- Carries a hand lever's motion into a sealed hub motor, where it turns a brake-release cam.
- Datum: a turned thrust seat inside the aluminium housing, 12 mm across; plus is outward.
- Housing: 8 mm bore from 0 to 19.8. An O-ring of 8 × 1.5 mm sits in its outer 2 mm. Round the thrust seat the rough cast floor stands at −0.2.
- Cam: 3 mm thick, its faces at −5.7 and −2.7, backed by a fixed brake at −5.7. Its slot is 4.15 mm wide and needs a driver 7 mm off the shaft's axis.
- Lever: 2.5 mm thick, from 20.0 to 22.5, held by an M4 screw. It must not turn on the shaft.
- Swing: 25° to each side.
- Load: a 60 N push at 60 mm, or 3.6 N m, if the cam jams.
- Spray and salt outside; 6,000 a year.

The outer end stands in salt spray and an O-ring rubs on it, so a plated surface would soon wear through. Stainless 303 needs no coat and turns freely, though salt may stain it. The crank is milled from the bar's head, so nothing can work loose inside the sealed motor.

The 7.95 mm shaft runs in the 8 mm bore. A collar 10.6 mm across rests on the thrust seat. The crank behind it is set back 0.4 mm, so it passes 0.2 mm clear of the rough floor.

A 4 mm pin stands 7 mm off the axis and ends 0.4 mm short of the brake. If the cam jams, it sees 3.6 N m / 7 mm = 514 N. Acting about 1.55 mm from its root, that bends it with 127 MPa, which 303 bears.

Outside, two flats 6 mm apart drive the lever. The shaft stops 0.2 mm below the lever's face, so the M4 screw clamps the lever and not the shaft's end.

The model, in build123d:

```python
"""Release shaft. From its thrust face: the crank with its pin, the shaft, and two flats for the lever."""

from math import acos, cos, degrees, radians, sin
from build123d import *

HOUSING_END = 62.5
BRAKE_SEAT = 37
LEVER_THICK = 2.5
LEVER_GAP = 0.2
RELEASE_D = 8
RELEASE_PLAY = 0.05
RELEASE_FLATS = 6
RELEASE_THREAD = 7
CRANK = 7
CRANK_PIN_D = 4
CRANK_HUB_R = 5.5
CRANK_END_R = 2.5
CRANK_SEAT = 42.7
CRANK_THRUST_R, CRANK_RELIEF = 5.3, 0.4
CAM_THICK = 3
CAM_PLAY = 0.15
CAM_GUIDE = BRAKE_SEAT + CAM_THICK + CAM_PLAY
PITCH = {2: 0.4, 3: 0.5, 4: 0.7, 5: 0.8, 8: 1.25, 12: 1.75}
CUT = Mode.SUBTRACT
ON_BASE = (Align.CENTER, Align.CENTER, Align.MIN)


def polar(r, angle):
    return (r * cos(radians(angle)), r * sin(radians(angle)))


CENTRE = [(0, 0)]


def outline(points, plane=Plane.XY):
    """A sketch through points (u, v), or (u, v, radius) for a rounded corner."""
    with BuildSketch(plane) as sketch:
        with BuildLine():
            Polyline([p[:2] for p in points], close=True)
        make_face()
        for p in points:
            if len(p) == 3:
                fillet(sketch.vertices().sort_by_distance(p[:2])[0], p[2])
    return sketch.sketch


def spin(points, mode=Mode.ADD):
    """Revolves a half section of (r, z) points about z."""
    revolve(outline(points, Plane.XZ), Axis.Z, mode=mode)


def bosses(places, points, mode=Mode.ADD):
    """Round features at places, from their flank of (r, z) points."""
    with BuildPart(mode=Mode.PRIVATE) as feature:
        spin([(0, points[0][1]), *(p for p in points if p[0]), (0, points[-1][1])])
    with Locations(*places):
        add(feature.part, mode=mode)


def tap_drill(size, thread):
    """Diameter and full depth of the drill for a blind thread."""
    return size - PITCH[size], thread + 2 * PITCH[size]


def tapped(places, size, z, thread, way=1):
    """Blind threads from the face at z, with a chamfer and the drill's point."""
    core, depth = tap_drill(size, thread)
    flank = [(size / 2 + 0.8, -0.5), (size / 2, 0.3), (size / 2, thread), (core / 2, thread), (core / 2, depth), (0, depth + 0.18 * core)]
    bosses(places, [(r, z + way * h) for r, h in flank], CUT)


def link(r0, r1, length):
    """The outline round a circle of r0 at the origin and one of r1 along x."""
    angle = degrees(acos((r0 - r1) / length))
    (x0, y0), (x1, y1) = polar(r0, angle), polar(r1, angle)
    with BuildSketch() as sketch:
        with BuildLine():
            ThreePointArc((x0, y0), (-r0, 0), (x0, -y0))
            Line((x0, -y0), (length + x1, -y1))
            ThreePointArc((length + x1, -y1), (length + r1, 0), (length + x1, y1))
            Line((length + x1, y1), (x0, y0))
        make_face()
    return sketch.sketch


CRANK_Z = CAM_GUIDE + 0.1 - CRANK_SEAT
CRANK_TIP = BRAKE_SEAT + 0.4 - CRANK_SEAT
LEVER_SHOULDER = HOUSING_END + LEVER_GAP - CRANK_SEAT
RELEASE_END = LEVER_SHOULDER + LEVER_THICK - 0.2

r, pin = (RELEASE_D - RELEASE_PLAY) / 2, CRANK_PIN_D / 2
with BuildPart() as shaft:
    with BuildSketch(Plane.XY.offset(CRANK_Z)):
        add(link(CRANK_HUB_R, CRANK_END_R, CRANK))
    extrude(amount=-CRANK_Z - CRANK_RELIEF)
    bosses([(CRANK, 0)], [(pin - 0.5, CRANK_TIP), (pin, CRANK_TIP + 0.5), (pin, CRANK_Z)])
    bosses(CENTRE, [(CRANK_THRUST_R, -CRANK_RELIEF), (CRANK_THRUST_R, 0), (r, 0), (r, RELEASE_END - 0.4), (r - 0.4, RELEASE_END)])
    with Locations(*[(0, side * (RELEASE_FLATS / 2 + 2), LEVER_SHOULDER) for side in (-1, 1)]):
        Box(2 * RELEASE_D, 4, LEVER_THICK, align=ON_BASE, mode=CUT)
    tapped(CENTRE, 4, RELEASE_END, RELEASE_THREAD, -1)

result = shaft.part
```
